All leads from the control cabinet plug into the back of a robot's base. This piece closes the base there and carries the sockets and a circuit board.

- Opening in the base: 140 × 150 mm, upright. Six M5 threads lie 78 to each side of its centre, at heights −74, 0 and +74.
- Power socket: cut-out 86 × 35, four M4 screws on 103 × 32.
- Data socket: hole 20, four M3 screws on a 19.8 square.
- Circuit board, inside: 126 × 76, on four M3 standoffs at 116 × 66.
- One M6 earth stud, bonded to the plate.
- Fitters plug and unplug a heavy connector; the board must come out with this piece.
- Dust and splashes outside; the joint is bedded on liquid gasket.
- 400 a year.

Everything screws into this one plate, so that the whole panel can be built on the bench and drawn out for service. That asks for threads in the plate itself. At 4 mm, S235 gives an M4 screw more than five turns and the M6 earth stud four, with a nut behind it. Laser cutting makes all openings in one pass, and zinc keeps the earth contact conducting.

The plate is 170 × 176 mm and overlaps the opening by 15 mm at the sides and 13 at top and bottom.

The sockets sit in the lower half, so the leads hang to the floor without crossing the plate. The power socket is 14 mm off centre, which makes room beside it for the data socket with the earth stud below. The board takes the upper half inside, where it clears the sockets' backs and still passes the opening.

The model, in FreeCAD:

```python
"""Connector plate.

z = 0 lies against the base, with the origin at the centre of its opening. Seen from outside, v points down and u to the left.
"""

import FreeCAD as App
import Part
from FreeCAD import Vector


def grid(w, h, u=0, v=0):
    return [(u - w / 2, v - h / 2), (u + w / 2, v - h / 2), (u + w / 2, v + h / 2), (u - w / 2, v + h / 2)]


CLEAR = {3: 3.4, 4: 4.5, 5: 5.5, 6: 6.6, 8: 9, 10: 11}
PLATE, PLATE_T = (170, 176), 4
PLATE_SCREWS = [(u, v) for u in (-78, 78) for v in (-74, 0, 74)]
POWER_AT, POWER_CUTOUT, POWER_SCREWS = (-14, 40), (86, 35), (103, 32)  # heavy-duty housing, size 16 B
DATA_AT, DATA_CUTOUT, DATA_SCREWS = (57, 30), 20, (19.8, 19.8)  # M23 flange socket
EARTH_AT = (57, 62)
BOARD_AT = (0, -32)
BOARD_SCREWS = (116, 66)
POWER_POINTS, DATA_POINTS, BOARD_POINTS = grid(*POWER_SCREWS, *POWER_AT), grid(*DATA_SCREWS, *DATA_AT), grid(*BOARD_SCREWS, *BOARD_AT)
PANEL_TAPPED = {4: POWER_POINTS, 3: DATA_POINTS + BOARD_POINTS, 6: [EARTH_AT]}


def pad(w, h, r, height, u=0, v=0):
    """A block centred on (u, v), with its upright edges rounded."""
    block = Part.makeBox(w, h, height, Vector(u - w / 2, v - h / 2, 0))
    upright = [e for e in block.Edges if e.BoundBox.ZLength > height / 2]
    return block.makeFillet(r, upright)


holes = {CLEAR[5]: PLATE_SCREWS, DATA_CUTOUT: [DATA_AT], **PANEL_TAPPED}  # {diameter: points}

cuts = [Part.makeCylinder(d / 2, PLATE_T, Vector(u, v, 0)) for d, points in holes.items() for u, v in points]
cuts.append(pad(*POWER_CUTOUT, 2, PLATE_T, *POWER_AT))

result = pad(*PLATE, 6, PLATE_T).cut(cuts)
Part.show(result)
```
